Ties the rear wall to the left side wall at the foot of a free-standing kitchen hood, where a leg is screwed in.

- Datum: the leg's axis, and the flat underside shared by both walls.
- Leg: 1/2-13 stud upward, with a 41 mm shoulder that clamps whatever lies under the wall.
- Side wall: its underside runs from 22 mm inboard to 21.8 mm outboard of the axis. It has an M6 bolt 66 mm in front of the axis.
- Rear wall: its underside starts 22 mm inboard and runs on inboard, from 7 mm in front of the axis to 44 mm behind it. It has an M6 bolt 112 mm inboard and 19 mm behind.
- A stiffening angle under the rear wall begins 144 mm inboard.
- Appliances roll in the corner between the walls, which must stay clear.
- Worst leg load: about 1,620 N. Wet floor, caustic cleaner.
- 300 a year.

The two walls meet at a right angle over one leg, so the bracket is an L-shaped plate that follows their undersides. Its inner corner is cut out exactly along the wall faces, and nothing stands into the appliance bay.

It is 2.5 mm stainless 304, laser cut and folded once. The whole 41 mm leg shoulder lies on it. Round the 13.5 mm stud hole the bearing area is about 1,180 mm², so 1,620 N gives 1.4 MPa. The leg clamps the plate to the side wall, and two 7 mm holes take the M6 bolts, one in each wall.

A 25 mm flange turns down along the rear edge and stiffens the long arm against bending. The arm ends 136 mm inboard of the leg, 8 mm short of the stiffening angle.

CAD program (FreeCAD, mm):

```python
"""Left corner bracket, drawn where it stands in the hood.

x runs to the right, y to the back and z up. The leg's axis is at x = -704, y = 1226, and the walls' underside at z = 178.
"""

import math

import FreeCAD as App
import Part
from FreeCAD import Vector

T = 1.2
PLATE = 2.5
BOLT_HOLE = 7
HALF = 727
DEPTH = 1270
SKIN = HALF - T  # outer edge of the side wall's underside
REAR = 1219
WALL_X = 682
WALL_BOTTOM = 178
STIFFENER_HALF, STIFFENER_H = 560, 25
LEG_X, LEG_YS = 704, (222, 1226)

start, toe = STIFFENER_HALF + 8, 1140


def point(y, z):
    return Vector(-SKIN, y, z)


# plate along the rear, with its flange bent down
bend_y, bend_z = DEPTH - 2 * PLATE, WALL_BOTTOM - 2 * PLATE  # centre of the bend
outer = 2 * PLATE * math.sqrt(0.5)
inner = PLATE * math.sqrt(0.5)

p1 = point(REAR, WALL_BOTTOM)
p2 = point(bend_y, WALL_BOTTOM)
p3 = point(DEPTH, bend_z)
p4 = point(DEPTH, WALL_BOTTOM - STIFFENER_H)
p5 = point(DEPTH - PLATE, WALL_BOTTOM - STIFFENER_H)
p6 = point(DEPTH - PLATE, bend_z)
p7 = point(bend_y, WALL_BOTTOM - PLATE)
p8 = point(REAR, WALL_BOTTOM - PLATE)

profile = Part.Wire([
    Part.LineSegment(p1, p2).toShape(),
    Part.Arc(p2, point(bend_y + outer, bend_z + outer), p3).toShape(),
    Part.LineSegment(p3, p4).toShape(),
    Part.LineSegment(p4, p5).toShape(),
    Part.LineSegment(p5, p6).toShape(),
    Part.Arc(p6, point(bend_y + inner, bend_z + inner), p7).toShape(),
    Part.LineSegment(p7, p8).toShape(),
    Part.LineSegment(p8, p1).toShape(),
])
rear = Part.Face(profile).extrude(Vector(SKIN - start, 0, 0))

# arm that runs forward under the side wall
arm = Part.makeBox(
    SKIN - WALL_X, REAR - toe, PLATE, Vector(-SKIN, toe, WALL_BOTTOM - PLATE)
)

result = rear.fuse(arm).removeSplitter()

for x, y, diameter in [
    (-(WALL_X - 90), REAR + 26, BOLT_HOLE),
    (-LEG_X, 1160, BOLT_HOLE),
    (-LEG_X, LEG_YS[1], 13.5),
]:
    hole = Part.makeCylinder(
        diameter / 2, PLATE + 2, Vector(x, y, WALL_BOTTOM - PLATE - 1)
    )
    result = result.cut(hole)

Part.show(result)
```
